The operator's control box stands on a steel tube, 50.8 mm outside and 44.8 inside, above the machine's table. We need the foot that joins tube to table.

The table is 18.5 mm thick. Centred under the tube it has a 28 mm hole for five thin leads, and round that four M8 threads on a 94 mm circle. The worst load is a person hauling on the box's handle: take 200 N sideways, 735 mm above the table. The box must not rock, since people press a touchscreen on it. The foot has to come off the table with its tube for transport. Tube and foot are coated white together. Twelve a year.

A round plate under the tube does the job: S235, laser cut, drilled and tumbled, then welded to the tube and coated with it.

The pull gives 200 x 0.735 = 147 N m at the table. Tipping about the rim, the farthest screw takes about 840 N at worst, which is little for an M8. Strength would allow a thinner plate. 15.88 mm is chosen so that welding on one face doesn't dish the sole, because a dished sole would let the box rock.

The plate is 120 mm across. Outside the 94 mm bolt circle that leaves 6.5 mm beyond each screw head. Inside there is 15 mm between head and tube for the weld and a key. The holes are 9 mm.

The leads pass a 30 mm hole in the middle. It is slightly larger than the table's, so it offers them no second edge, and the tube still stands on solid plate.

CAD program (CadQuery, mm):

```python
"""Mast flange."""

import cadquery as cq

CLEARANCE = {3: 3.4, 4: 4.5, 5: 5.5, 6: 6.6, 8: 9, 10: 11, 12: 13.5}

CAP_T = 15.88
MAST_FLANGE_D = 120

result = (
    cq.Workplane("XY")
    .circle(MAST_FLANGE_D / 2)
    .circle(30 / 2)
    .extrude(CAP_T)
    .cut(
        cq.Workplane("XY")
        .polarArray(47, 45, 360, 4)
        .circle(CLEARANCE[8] / 2)
        .extrude(CAP_T)
    )
)
```
